- One of two equal side plates of a bell crank that turns a rope's pull into grip.
- Datum: the hub's axis. The hub has a 38 mm spigot.
- A 19.95 mm pad pin lies 115 out. The rope's pin lies 200 out, 102° round from the pad's; separate cheeks on the plates' outer faces carry it.
- The rope's fittings need the space within 30 of that pin.
- The pair stands 13.5 apart, between clamp walls 36 apart.
- For the pair: the rope pulls with up to 16 kN, 183 from the hub's axis; the pad pin takes up to 36 kN.
- 120 plates a year, four per product. Outdoors.

A bell crank with unequal arms is cheapest as flat plates, laser-cut from S355 and welded to the hub. The walls leave 11.25 mm for each plate; 10 mm keeps 1.25 clear.

Both arms taper from a radius of 36 round the hub. The pad arm ends in a radius of 18, with 8 mm of steel round the 20 mm hole. Its pin bears on the pair with 36 kN / (2 × 10 × 20) = 90 MPa. The pin has only 0.05 mm of play, closer than a laser cuts through 10 mm of steel, so this hole is cut at 19 mm, then opened to 19.7 with a core drill and reamed to 20 through both plates once they are welded to the hub.

The tail stops at 169, which leaves 31 to the rope's pin. The rope's moment is 2.9 kN·m at the hub and about 2.05 kN·m at 60 mm out, where the tail is 60 high. Two plates give 12,000 mm³ there, so the stress is 170 MPa. A radius of 25 fills the crotch between the arms, where a sharp corner would raise the stress. The hub's hole is 38.2, to slip on before welding.

The model, in FreeCAD:

```python
"""Crank plate."""

import math

import FreeCAD as App
import Part
from FreeCAD import Vector

WELD_PLAY = 0.2  # between a piece and the hole that it is welded into
CRANK_T = 10
CRANK_R = 36
CROTCH_R = 25
ARM, ARM_ANGLE, ARM_TIP = 115, 38, 18
TAIL_ANGLE = 140
TAIL_PLATE = 148
TAIL_TIP = 21
HUB_SPIGOT = 38
PIN_HOLE = 20


def polar(radius, angle, about=Vector(0, 0, 0)):
    return about + Vector(radius * math.cos(math.radians(angle)), radius * math.sin(math.radians(angle)), 0)


CRANK_SPREAD = TAIL_ANGLE - ARM_ANGLE


def tangent_angle(length, root, tip):
    """Angle from an arm's axis to the radius where its side touches the root and tip circles."""
    return math.degrees(math.acos((root - tip) / length))


def crank_outline():
    """The pad arm lies along +x."""
    arm_side = tangent_angle(ARM, CRANK_R, ARM_TIP)
    tail_side = tangent_angle(TAIL_PLATE, CRANK_R, TAIL_TIP)
    tail_inner = CRANK_SPREAD - tail_side
    tail_outer = CRANK_SPREAD + tail_side
    arm_end = polar(ARM, 0)
    tail_end = polar(TAIL_PLATE, CRANK_SPREAD)

    # the crotch fillet touches the inner sides of both arms
    middle = (arm_side + tail_inner) / 2
    half = (arm_side - tail_inner) / 2
    crotch = polar((CRANK_R + CROTCH_R) / math.cos(math.radians(half)), middle)

    # each arc by its start, middle and end, counterclockwise round the plate
    arcs = [
        (
            polar(CRANK_R, tail_outer),
            polar(CRANK_R, (tail_outer - arm_side) / 2 + 180),
            polar(CRANK_R, -arm_side),
        ),
        (
            polar(ARM_TIP, -arm_side, arm_end),
            polar(ARM_TIP, 0, arm_end),
            polar(ARM_TIP, arm_side, arm_end),
        ),
        (
            polar(-CROTCH_R, arm_side, crotch),
            polar(-CROTCH_R, middle, crotch),
            polar(-CROTCH_R, tail_inner, crotch),
        ),
        (
            polar(TAIL_TIP, tail_inner, tail_end),
            polar(TAIL_TIP, CRANK_SPREAD, tail_end),
            polar(TAIL_TIP, tail_outer, tail_end),
        ),
    ]
    edges = []
    for arc, following in zip(arcs, arcs[1:] + arcs[:1]):
        edges.append(Part.Arc(*arc).toShape())
        edges.append(Part.LineSegment(arc[2], following[0]).toShape())
    return Part.Face(Part.Wire(edges))


plate = crank_outline().extrude(Vector(0, 0, CRANK_T))
plate = plate.cut(Part.makeCylinder((HUB_SPIGOT + WELD_PLAY) / 2, CRANK_T + 2, Vector(0, 0, -1)))
plate = plate.cut(Part.makeCylinder(PIN_HOLE / 2, CRANK_T + 2, Vector(ARM, 0, -1)))

result = plate
Part.show(result)
```
